- Lines the arched window beside a mower's right drive wheel, so that the thin body looks thick there and shows no raw edge.
- Datum: wheel axle x = 0, ground z = 0, centre plane y = 0.
- Body: PP, 3 mm thick, outer face at about y = 194. The rim must lie flush with that curved face.
- Opening in the body at y = 193: an arc of 102 mm radius about (0, 102). Below it is closed by a sill at z = 99 that turns upward at x = −15 and reaches z = 127 at x = 94.
- The opening widens outward by 0.18% a millimetre, measured from (0, 142).
- Tyre: outer face at y = 176. Hub cap: 44 mm across about (0, 104), out to y = 182.5. The body can shift 1.6 mm toward both.
- Knocks from twigs; sun and rain.
- 60,000 a year; it must never come loose.

The opening's own taper settles how the rim goes in: it is pushed inward from outside and seats all round like a plug. It can't fall through.

PP is hard to glue, but it welds to itself. The rim is therefore PP like the body and is welded into its seat. That needs no screws or clips on a visible edge. A rim exactly as large as the opening when it lies flush would leave no plastic to melt: it would hold poorly or sink below the face. So its outside is 0.45% larger than the opening, measured from (0, 142). It starts 2.5 mm proud all round (0.45 / 0.18) and melts away about 0.2 to 0.5 mm at its seat on the way to flush.

The wall is about 2.1 to 2.5 mm thick before welding and follows the opening on its outside. The part reaches 8.5 mm in from the body's outer face, nearly three times the body's thickness, and still stays clear of the tyre and the hub cap when the body shifts. Its front edge repeats the body's curve, so the joint is a thin line rather than a step. Inner and outer faces both widen outward, so the ring draws from a plain two-part mould.

The part in build123d (millimetres):

```python
"""Right window rim."""

import functools
import math
from build123d import *

DRAFT = 1
SLOPE = math.tan(math.radians(DRAFT))
WAIST = [(-219, 0), (-206, 77), (-176, 135), (-121, 191), (-53, 194), (15, 194), (86, 193), (162, 189), (242, 171), (316, 133), (360, 72), (366, 0)]
SHOULDER_INSET = [14, 11, 8, 6, 6, 6, 6, 6, 7, 8, 8, 9]
COVER_INSET = [30, 28, 25, 22, 19, 20, 22, 24, 25, 25, 25, 25]
NOSE_STEP = [1, 1, 0.5, 0, 0, 0, 0, 0, 0, 0, 0, 0]  # share of the ledge above the bumper
CROWN = [(-200, 168), (-160, 187), (-120, 201), (-80, 212), (0, 218), (100, 215), (200, 206), (280, 194), (360, 182)]
CAMBER = [(-200, 9), (-100, 11.5), (0, 13), (100, 13.5), (200, 10.5), (360, 5)]  # fall of the cover 100 to the side
HUMP_TOP, HUMP_Y, HUMP_R, HUMP_RISE, HUMP_BLEND = 227, 170, 106, 0.35, 29
SHOULDER = [(-220, 157), (-120, 160), (120, 166), (240, 172), (360, 179)]
ARCH_TOP, ARCH_R = 211, 96
CREASE = [(-220, 108), (-150, 109), (-100, 111), (0, 122), (96, 135), (171, 143), (252, 149), (370, 153)]
HEM = [(0, 125), (1, 123), (1.6, 122), (1.9, 121), (2.1, 117), (2.3, 104), (2.45, 83), (2.56, 61), (2.64, 53), (2.8, 52), (3.3, 50), (4, 46), (4.8, 45), (5.4, 50),
       (5.8, 58), (5.9, 65), (6, 78), (6.15, 87), (6.4, 93), (7.2, 108), (8.2, 128), (9, 140), (10, 147), (11, 148)]
WINDOW_R, WINDOW_Z, REVEAL, REVEAL_T = 100, 102, 8.5, 2
WINDOW_SILL = [(-100, 101), (-15, 101), (94, 129)]
WELD_PROUD = 2.5  # the rim starts this far proud of the body, and melts its way to flush
COVER_LIP = 4


def blend(values, u, odd=False):
    """A cubic B-spline over the stations, mirrored at nose and tail."""
    last = len(values) - 1
    i = max(min(math.floor(u), last - 1), 0)
    t = u - i
    weights = ((1 - t) ** 3, 3 * t ** 3 - 6 * t * t + 4, -3 * t ** 3 + 3 * t * t + 3 * t + 1, t ** 3)
    return sum(w / 6 * values[last - abs(last - abs(j))] * (-1 if odd and not 0 <= j <= last else 1) for j, w in enumerate(weights, i - 1))


def level(rows, x):
    """A fair curve through the rows (x, value), which doesn't overshoot between them."""
    rates = [(b[1] - a[1]) / (b[0] - a[0]) for a, b in zip(rows, rows[1:])]
    slopes = [rates[0], *(2 * p * q / (p + q) if p * q > 0 else 0 for p, q in zip(rates, rates[1:])), rates[-1]]
    k = min(max(sum(r[0] <= x for r in rows) - 1, 0), len(rows) - 2)
    h = rows[k + 1][0] - rows[k][0]
    t = (x - rows[k][0]) / h
    return (1 + 2 * t) * (1 - t) ** 2 * rows[k][1] + t * t * (3 - 2 * t) * rows[k + 1][1] + h * t * (1 - t) * ((1 - t) * slopes[k] - t * slopes[k + 1])


def ease(a, b, reach):
    """The higher of two surfaces, with a blend where they meet."""
    return max(a, b) + (max(reach - abs(a - b), 0) / reach) ** 3 * reach / 6


def fade(t):
    t = min(max(t, 0), 1)
    return t * t * (3 - 2 * t)


def steps(start, end, count):
    return [start + (end - start) * k / count for k in range(count + 1)]


def plan(rows, u, inset=0.0, z=0.0):
    """The point of a plan outline at station u, moved inward by inset."""
    xs, ys = zip(*rows)
    point = lambda v: Vector(blend(xs, v), blend(ys, v, odd=True), z)
    way = (point(u + 1e-4) - point(u - 1e-4)).normalized()
    return point(u) + Vector(way.Y, -way.X) * inset


def top(x, y):
    """Height of the top cover: a cambered crown, and a hump over each wheel."""
    dome = level(CROWN, x) - level(CAMBER, x) * (y / 100) ** 2
    return ease(dome, HUMP_TOP - x * x / (2 * HUMP_R) - HUMP_RISE * (HUMP_Y - abs(y)), HUMP_BLEND)


def on(surface, p, drop=0.0):
    return Vector(p.X, p.Y, surface(p.X, p.Y) - drop)


def ring(section, stations):
    """A solid lofted round the mower and mirrored across it. section(u) gives the closed cross-section
    as runs of points; each run becomes one smooth face, and a straight face joins it to the next."""
    cuts = [section(u) for u in stations]
    flat = [[p for run in cut for p in run] for cut in cuts]
    count, bands, first = len(flat[0]), [], 0
    for run in cuts[0]:
        last = first + len(run) - 1
        bands += [list(range(first, last + 1))] * (last > first) + [[last, (last + 1) % count]]
        first = last + 1
    faces = []
    for side in (1, -1):
        rails = []
        for i in range(count):
            points = [Vector(cut[i].X, side * cut[i].Y, cut[i].Z) for cut in flat]
            ways = [(points[b] - points[a]) / (stations[b] - stations[a]) for a, b in ((0, 1), (-2, -1))]
            ways = [Vector(0, w.Y, 0) if abs(p.Y) < 1e-6 else w for w, p in zip(ways, (points[0], points[-1]))]
            rails.append(Edge.make_spline(points, ways, parameters=stations, scale=False))
        skin = [f for band in bands for f in Shell.make_loft([Wire([rails[i]]) for i in band], ruled=len(band) == 2).faces()]
        for end in (0, -1):
            if abs(flat[end][0].Y) > 1e-6:
                corners = [rail.position_at(-end) for rail in rails]
                at_end = lambda e: all(any((Vector(v) - c).length < 1e-4 for c in corners) for v in e.vertices())
                faces.append(Face(Wire(list({tuple(round(c, 3) for c in e.center()): e for f in skin for e in f.edges() if at_end(e)}.values()))))
        faces += skin
    return Solid(Shell(faces))


SHELL_STATIONS = steps(0, 1.8, 9)[:-1] + steps(1.8, 2.8, 20)[:-1] + steps(2.8, 5.6, 18)[:-1] + steps(5.6, 6.3, 14)[:-1] + steps(6.3, 11, 24)


def crease(u):
    return ease(level(CREASE, plan(WAIST, u).X), level(HEM, u) + 2, 10)


def flank(u, z):
    """Inset of the wall below the crease: it stands out by its draft instead of tucking in."""
    return (z - crease(u)) * SLOPE


def shell_profile(u):
    """The shell from its hem over crease and shoulder to the edge of the top cover, as (inset, z)."""
    wide, lip, step, low = blend(SHOULDER_INSET, u), blend(COVER_INSET, u), blend(NOSE_STEP, u), crease(u)
    x = plan(WAIST, u, wide).X
    corner = Vector(wide - 0.5, ease(level(SHOULDER, x), ARCH_TOP - x * x / (2 * ARCH_R), 24))
    ridge = Vector(lip - 1, on(top, plan(WAIST, u, lip)).Z - COVER_LIP - 1.5)
    before, after = corner + (Vector(0.3 * wide * step, low) - corner).normalized() * 5, corner + (ridge - corner).normalized() * 5
    side = [(before.X * (t + step * 0.7 * (fade(t * 1.7 - 0.1) - t)), low + (before.Y - low) * t) for t in steps(0, 1, 6)]
    fillet_ = [before * (1 - t) ** 2 + corner * (2 * t * (1 - t)) + after * (t * t) for t in (0.5, 1)]
    hem = level(HEM, u)
    return [(flank(u, hem), hem), *side, *((p.X, p.Y) for p in fillet_), (ridge.X, ridge.Y)]


def back(runs):
    return [run[::-1] for run in runs[::-1]]


@functools.cache
def window(side, gap=REVEAL_T):
    """The arched window beside a wheel, widened by gap, as the slide that forms it."""
    (front, sill), bend, rear = [(x, z - gap) for x, z in WINDOW_SILL]
    with BuildSketch(Plane.XZ) as opening:
        with Locations((0, WINDOW_Z)):
            Circle(WINDOW_R + gap)
        with BuildLine():
            FilletPolyline((front - 9, sill), bend, (2 * rear[0] - bend[0], 2 * rear[1] - bend[1]), radius=160 + gap)
            Polyline((2 * rear[0] - bend[0], 2 * rear[1] - bend[1]), (200, 240), (front - 9, 240), (front - 9, sill))
        make_face(mode=Mode.INTERSECT)
        fillet([v for v in opening.vertices() if abs(v.X) > 90], 6 + gap)
    edge = opening.sketch.faces()[0].outer_wire()
    grown = lambda y, f: Pos(0, side * y, 0) * edge.scale(f, about=(0, 0, WINDOW_Z + 40))
    return Solid.make_loft([grown(166, 0.952), grown(276, 1.15)], ruled=True)


def flank_layer(outer, inner):
    """What lies between two depths under the shell's flank, carried on far above and below it."""
    def face(u, depth):
        hem, *side = shell_profile(u)[:10]
        return [[plan(WAIST, u, i + depth, z) for i, z in run] for run in ([(hem[0], 30)], side, [(side[-1][0], 260)])]
    return ring(lambda u: face(u, outer) + back(face(u, inner)), SHELL_STATIONS)


@functools.cache
def make_right_window_rim():
    """The deep reveal of a window would be an undercut in the shell, so it is moulded apart and welded into a tapered seat"""
    with BuildPart() as rim:
        add(Pos(0, -WELD_PROUD, 0) * window(1) - window(1, 0))  # larger than its seat, for the weld
        add(flank_layer(0, REVEAL), mode=Mode.INTERSECT)
    return rim.part


result = make_right_window_rim()
```
